The roof of a mower's cutting deck carries spindles, belt guard and engine bed, and hangs from four lugs. Origin: middle of the rear edge, top face; x right, y ahead, in mm.

- Spindle housings, 70 diameter, at (−205, 270) and (205, 480), each with four M8 on a 96 circle, at 45 degrees.
- Guard: M8 at x ±314, y 260 and 365. Bed: M8 at x ±314, y 430, 540 and 650.
- M12 pivot pin at (230, 330). A socket must reach a bolt above (−95, 540) from below.
- Lug tabs, 10 across by 30 along, at x ±342.5, y 196.1 and 696.1.
- A 4 mm steel wall stands beneath: 560 wide at the rear, widening at 45 degrees to 890, bends 8 outside radius.
- Front face at y 770: rubber curtain on six M6, 146.7 apart, 27 below the top.
- Load: 120 kg; 3,100 N through the lugs when the machine grounds.
- Stones, wet grass. 300 a year.

Nearly everything sits on one flat face, so this is a single 4 mm sheet of S235, the same gauge as the wall it is welded to. The laser cuts all the interfaces in one setting, which fixes the spindles, bed and lugs to each other without a drilling jig.

The housings get 70.5 mm holes, the M8 bolts 9 mm and the pivot pin 12.5 mm. A 50 mm hole lets the socket through. The lug slots are 10.4 × 30.4 mm, so the tabs locate themselves before welding.

The front is the one side without a wall. There the sheet is folded down 38 mm, which stiffens the open edge and gives the curtain its face; 11 mm of metal remains below the bolt centres. The rear outline follows the wall, with its corners rounded to the same 8 mm.

The cut outline and slots get a 0.3 mm edge break, and the sheet is powder coated with the welded deck.

The part in CadQuery (millimetres):

```python
"""Deck top, where it stands in the mower: the brief's origin lies at (0, 230, 130), and z is up."""

from math import asin, cos, degrees, radians, sin
import cadquery as cq

SIDES = (-1, 1)
CLEAR = {3: 3.4, 4: 4.5, 5: 5.5, 6: 6.6, 8: 9, 10: 11, 12: 13}  # clearance holes, ISO 273
LEAD_IN = 0.5
EDGE_BREAK = 0.3  # brushed by hand onto the cut edges of outer sheets that are too long to tumble
DECK_T = 4
SIDE_T = 6
LINK_T = 10
HALF_W = 458
INNER_W = HALF_W - SIDE_T
RAIL_W = 80
RAIL_X = INNER_W - RAIL_W
CUT = 45
CUT_RANGE = (30, 150)
DECK_Z = 130
DECK_W, DECK_Y, DECK_FACET = 445, (230, 1000), 280
CURTAIN_TOP = 114
STRIP_W = 22
CURTAIN_BOLT_Z = 103
CURTAINS = {"front": (880, 6)}  # width and number of bolts
BED_FOOT = 314
COVER_BOLTS, BED_BOLTS = [[(s * BED_FOOT, y) for s in SIDES for y in row] for row in ((490, 595), (660, 770, 880))]
SPINDLES = [(-205, 500), (205, 710)]
ENGINE = (-95, 770)
CRANK_WAY = 50
QUILL_D = 70
QUILL_PCD = 96
ARM_PIVOT = (230, 560)
PIVOT_Y = (590, 1090)
LIFT_ARM = 170
BUSH = (16, 20, 12)
PIVOT_FLOAT, PIVOT_HOLE, LUG_TAB = 2.5, 12.5, 30  # each bush floats along its pin, which takes up the scatter of three weldments
EAR_X = RAIL_X - LINK_T
DECK_LUG_X = EAR_X - (BUSH[2] + PIVOT_FLOAT)


def droop(cut):
    """Degrees by which the lift arms hang below level at this cutting height."""
    return degrees(asin((sum(CUT_RANGE) / 2 - cut) / LIFT_ARM))


def circle_of(count, r, start=0):
    return [(r * cos(radians(start + 360 * k / count)), r * sin(radians(start + 360 * k / count))) for k in range(count)]


def curtain_bolts(curtain):
    """About the middle of the row."""
    width, flaps = CURTAINS[curtain]
    return [((k + 0.5) * width / flaps - width / 2, 0) for k in range(flaps)]


LIFT_PIN_Y = [y - LIFT_ARM * cos(radians(droop(CUT))) for y in PIVOT_Y]
QUILL_BOLTS = circle_of(4, QUILL_PCD / 2, 45)
CHAMFER_Y = DECK_Y[0] + DECK_W - DECK_FACET


def make_deck_top():
    lip = CURTAIN_TOP - STRIP_W
    rear, front = DECK_Y
    bend_y, bend_z = front - 2 * DECK_T, DECK_Z - 2 * DECK_T  # centre of the bend, whose inside radius is DECK_T

    outline = (
        cq.Workplane("XY")
        .polyline([
            (DECK_FACET, rear), (DECK_W, CHAMFER_Y), (DECK_W, front),
            (-DECK_W, front), (-DECK_W, CHAMFER_Y), (-DECK_FACET, rear),
        ])
        .close()
        .extrude(DECK_Z)
        .edges("|Z and (not >Y)")
        .fillet(2 * DECK_T)
    )
    sheet = (
        cq.Workplane("YZ")
        .moveTo(front, lip)
        .lineTo(front, bend_z)
        .tangentArcPoint((bend_y, DECK_Z), relative=False)
        .lineTo(rear, DECK_Z)
        .lineTo(rear, DECK_Z - DECK_T)
        .lineTo(bend_y, DECK_Z - DECK_T)
        .tangentArcPoint((front - DECK_T, bend_z), relative=False)
        .lineTo(front - DECK_T, lip)
        .close()
        .extrude(DECK_W, both=True)
        .intersect(outline)
    )

    top = cq.Workplane("XY", origin=(0, 0, DECK_Z))
    sheet = (
        sheet.copyWorkplane(top)
        .pushPoints([(s * (DECK_LUG_X - LINK_T / 2), y) for s in SIDES for y in LIFT_PIN_Y])
        .rect(LINK_T + 0.4, LUG_TAB + 0.4)
        .cutBlind(-DECK_T)
    )

    def is_sharp(edge):
        """Leaves out the edges across the thickness and the lines where the bend runs into the flats."""
        c = edge.Center()
        on_bend = abs(c.x) < 1 and c.y > bend_y - 1 and c.z > lip + 1
        return abs(edge.Length() - DECK_T) > 0.01 and not on_bend

    # Chamfers outline and slots on both faces; round holes stay square, for screws and clinch nuts
    sheet = sheet.edges().filter(is_sharp).chamfer(EDGE_BREAK)

    quill_bolts = [(x + u, y + v) for x, y in SPINDLES for u, v in QUILL_BOLTS]
    sheet = (
        sheet.copyWorkplane(top)
        .pushPoints(SPINDLES)
        .hole(QUILL_D + LEAD_IN, DECK_T)
        .pushPoints(COVER_BOLTS + BED_BOLTS + quill_bolts)
        .hole(CLEAR[8], DECK_T)
        .pushPoints([ARM_PIVOT])
        .hole(PIVOT_HOLE, DECK_T)
        .pushPoints([ENGINE])
        .hole(CRANK_WAY, DECK_T)  # for a socket on the clutch's bolt
    )
    return (
        sheet.copyWorkplane(cq.Workplane("XZ", origin=(0, front - DECK_T, CURTAIN_BOLT_Z)))
        .pushPoints(curtain_bolts("front"))
        .hole(CLEAR[6], DECK_T)
    )


result = make_deck_top()
```
